- Sits between motor and gear of a robot joint. It carries the motor shaft's front bearing and keeps the gear's grease out of the motor.
- Datum: floor of the motor housing's recess, z = 0, with the gear on the + side.
- Motor housing: recess 76 in diameter, 5 deep. Gear: a matching 76 recess that ends at z = 7. The gear's faces take flange sealant.
- Bearing: 20 x 32 x 7, from z = -1.6 to 5.4. It must slide, and is preloaded by a 50 N wave washer, 31.6 across and 1.6 high.
- Shaft seal: 20 x 28 x 4, on a ground track from z = 6.9 to 14.8.
- The gear's turning input starts at z = 16.
- Grease on one side, up to 2,000 rpm.
- Three per robot, 600 a year.

The plate has to line up three things on one axis: housing, gear and shaft. A single 75.96 mm rim does the first two, because it reaches into both 76 mm recesses. It is 6.9 mm long in a 7 mm space. The wave washer therefore pushes the plate against the gear, and the 0.1 mm left over keeps it from being squeezed between the two.

The bearing's bore is 32.02 mm, so that the outer ring can slide under the preload. Above it a 1 mm lip with a 25 mm opening takes the washer on one side and stops the seal on the other.

The seal sits in a nose 38 mm across, which rises to z = 12. That puts the seal on the shaft's ground track, and leaves 4 mm to the gear's turning input. Loads are small, so 6061 is enough. It is turned from bar and anodised.

CAD program (FreeCAD, mm):

```python
"""Large bearing plate. z = 0 here lies 2 mm above the brief's datum, the floor of the motor housing's recess; the gear is on the + side in both."""

import FreeCAD as App
import Part
from FreeCAD import Vector

SLIP = 0.04
LEAD = 0.5  # lead-in chamfer
FLANGE_T = 3
PLATE_SUNK = 2
BEARING_OD = 32
SEAL_OD = 28
SEAL_W = 4
NOSE_D = 38
NOSE_Z = 10
PLATE_D = 76


def chamfered(profile):
    """Corners in the XZ plane of a turned profile that is given as (diameter, z) or (diameter, z, chamfer)."""
    points, out = [Vector(p[0] / 2, 0, p[1]) for p in profile], []
    for k, (p, given) in enumerate(zip(points, profile)):
        if len(given) > 2:
            for q in (points[k - 1], points[(k + 1) % len(points)]):
                out.append(p + (q - p).normalize() * given[2])
        else:
            out.append(p)
    return out


def turned(profile):
    """A piece of revolution about the z axis."""
    corners = chamfered(profile)
    face = Part.Face(Part.makePolygon(corners + corners[:1]))
    return Part.makeSolid(face.revolve(Vector(0, 0, 0), Vector(0, 0, 1), 360))


BEARING_BORE = BEARING_OD + SLIP / 2


def bearing_plate_profile(plate_d):
    """The front bearing slides in it, and a wave washer between them keeps the plate against the gear."""
    foot, top = 0.1 - PLATE_SUNK, FLANGE_T + PLATE_SUNK
    return [(BEARING_BORE, foot, LEAD), (plate_d - SLIP, foot, LEAD), (plate_d - SLIP, top, LEAD), (NOSE_D, top), (NOSE_D, NOSE_Z, LEAD), (SEAL_OD, NOSE_Z, LEAD),
            (SEAL_OD, NOSE_Z - SEAL_W), (SEAL_OD - 3, NOSE_Z - SEAL_W), (SEAL_OD - 3, top), (BEARING_BORE, top)]


result = turned(bearing_plate_profile(PLATE_D))
Part.show(result)
```
